A drone's motor sits on top of a 40 mm carbon tube. This is the upper half of the clamp between them; a lower half closes from below. Datum: where the motor's shaft line crosses the tube's axis, x toward the tip, z up.

The motor has a flat base at z 24, with M4 threads at x ±21, y ±25, and a 24 mm bearing bore open at the bottom. Inside it the shaft's end reaches down to z 24.6, and a retaining ring to z 26.7. Three motor leads come down through a 12 mm hole at x -28, in a rubber sleeve 12.4 mm across that is pressed into this part. Below it the tube has a 16 mm hole, drilled at the angle the motor must take about the tube.

A speed controller ends at x -48 and a lamp lens starts at x 36. Thrust is 173 N and torque 6.5 N m at peak. Spray and vibration; 6,000 a year.

I cast it in A380: stiff, fit to carry heat from the motor, and cheap at 6,000 a year. It is parted at the clamp's joint face and needs no machining.

A half sleeve, 77 mm long with a 3 mm wall, lies on the tube between controller and lens. It stops 0.5 mm above the tube's axis, so the halves grip before they touch. Four posts stand under the motor's threads. Long screws from below pass through both halves into the motor, so the same four clamp the tube and hold the motor. Thrust is only 173 / 4 = 43 N on each. Two cross walls at x ±21 join the posts and carry the base.

A 23.85 mm pilot rises 2 mm into the bearing bore and centres the motor; it is hollowed to clear the shaft. At x -28 a 15.95 mm spigot enters the tube's hole and sets the motor's angle. The leads run down through its 12 mm bore, where the sleeve keeps them off the cast edges.

The model, in FreeCAD:

```python
"""Upper mount."""

import math
import FreeCAD as App
import Part
from FreeCAD import Vector

TUBE_D = 40
TUBE_WALL = 2
MOUNT_SPAN, MOUNT_WALL, MOUNT_GAP, MOUNT_POST = (-42, 35), 3, 0.5, (21, 25)
MOUNT_RIBS = (-39, -7, 7, 32)
MOUNT_TOP = 24
BEARING = (12, 24, 6)  # 6901, sealed on both sides
PHASE_X, PHASE_BORE, TUBE_HOLE = -28, 12, 16  # the phase leads pass through the base, and through a spigot of the mount that clocks it in the tube


def tan(a):
    return math.tan(math.radians(a))


def corners(x, y):
    return [(sx * x, sy * y) for sx in (1, -1) for sy in (1, -1)]


def oblong(x0, x1, y0, y1, z, radius=0):
    """A rectangular wire at height z, with its corners rounded by radius."""
    if not radius:
        return Part.makePolygon([Vector(x0, y0, z), Vector(x1, y0, z), Vector(x1, y1, z), Vector(x0, y1, z), Vector(x0, y0, z)])
    r, up = radius, Vector(0, 0, 1)
    return Part.Wire([
        Part.makeLine(Vector(x0 + r, y0, z), Vector(x1 - r, y0, z)),
        Part.makeCircle(r, Vector(x1 - r, y0 + r, z), up, 270, 360),
        Part.makeLine(Vector(x1, y0 + r, z), Vector(x1, y1 - r, z)),
        Part.makeCircle(r, Vector(x1 - r, y1 - r, z), up, 0, 90),
        Part.makeLine(Vector(x1 - r, y1, z), Vector(x0 + r, y1, z)),
        Part.makeCircle(r, Vector(x0 + r, y1 - r, z), up, 90, 180),
        Part.makeLine(Vector(x0, y1 - r, z), Vector(x0, y0 + r, z)),
        Part.makeCircle(r, Vector(x0 + r, y0 + r, z), up, 180, 270),
    ])


def tapered(x0, x1, y0, y1, z0, z1, draft, radius=0):
    """An oblong block from z0 up to z1; it narrows by the draft on the way."""
    inset = (z1 - z0) * tan(draft)
    bottom = oblong(x0, x1, y0, y1, z0, radius)
    top = oblong(x0 + inset, x1 - inset, y0 + inset, y1 - inset, z1, radius - inset if radius else 0)
    return Part.makeLoft([bottom, top], True, True)


def rod(d, x0, x1):
    """A round bar along the arm's axis, with its seam underneath."""
    return Part.makeCylinder(d / 2, x1 - x0, Vector(x1, 0, 0), Vector(-1, 0, 0))


def post(d, x, y, z0, z1, draft):
    """An upright round bar from z0 to z1, d across at z0; it narrows by the draft."""
    length = abs(z1 - z0)
    return Part.makeCone(d / 2, d / 2 - length * tan(draft), length, Vector(x, y, z0), Vector(0, 0, 1 if z1 > z0 else -1))


def half_sleeve(span, wall):
    """Half a tube round the arm, above its axis."""
    bar = rod(TUBE_D + 2 * wall, span[0] - 1, span[1] + 1)
    return bar.common(tapered(*span, -TUBE_D, TUBE_D, MOUNT_GAP, TUBE_D, 1.5))


def mount_half(height):
    x, y = MOUNT_POST
    half = half_sleeve(MOUNT_SPAN, MOUNT_WALL)
    slab = Part.makeBox(120, 80, 2 * (MOUNT_TOP - 1.5), Vector(-60, -40, 1.5 - MOUNT_TOP))
    for rib in MOUNT_RIBS:
        half = half.fuse(half_sleeve((rib - 2, rib + 2), MOUNT_WALL + 3).common(slab)).removeSplitter()
    half = half.fuse(tapered(-x - 12, x + 12, -y - 3, y + 3, MOUNT_GAP, 4, 2, 3)).removeSplitter()  # flange
    for px, py in corners(x, y):
        half = half.fuse(post(11, px, py, MOUNT_GAP, height, 1.5)).removeSplitter()
    return half


PHASE_SPIGOT = TUBE_D / 2 - TUBE_WALL - 2.5


def make_upper_mount():
    x, y = MOUNT_POST
    mount = mount_half(MOUNT_TOP)
    for px in (x, -x):
        mount = mount.fuse(tapered(px - 2, px + 2, -y, y, MOUNT_GAP, MOUNT_TOP, 1.5)).removeSplitter()  # walls that carry the motor
    mount = mount.fuse(post(TUBE_HOLE + 2, PHASE_X, 0, MOUNT_GAP, MOUNT_TOP, 1.5)).removeSplitter()
    mount = mount.fuse(post(BEARING[1] - 0.15, 0, 0, MOUNT_TOP + 2, MOUNT_GAP, -1)).removeSplitter()  # centres the motor by its bearing's bore
    mount = mount.cut(post(BEARING[1] - 3.4, 0, 0, MOUNT_TOP + 2, MOUNT_TOP - 0.8, 2))
    mount = mount.cut(rod(TUBE_D, -400, 100)).removeSplitter()
    # the spigot is TUBE_HOLE - 0.05 across at the top of the tube, and is rooted 1 mm deep in the mount
    mount = mount.fuse(post(TUBE_HOLE - 0.05 + 2 * tan(1), PHASE_X, 0, TUBE_D / 2 + 1, PHASE_SPIGOT, 1)).removeSplitter()
    mount = mount.cut(post(PHASE_BORE, PHASE_X, 0, MOUNT_TOP, PHASE_SPIGOT, -1.5))
    for px, py in corners(x, y):
        mount = mount.cut(post(4.5, px, py, MOUNT_TOP, 0, -1.5))
    return mount.removeSplitter()


result = make_upper_mount()
Part.show(result)
```
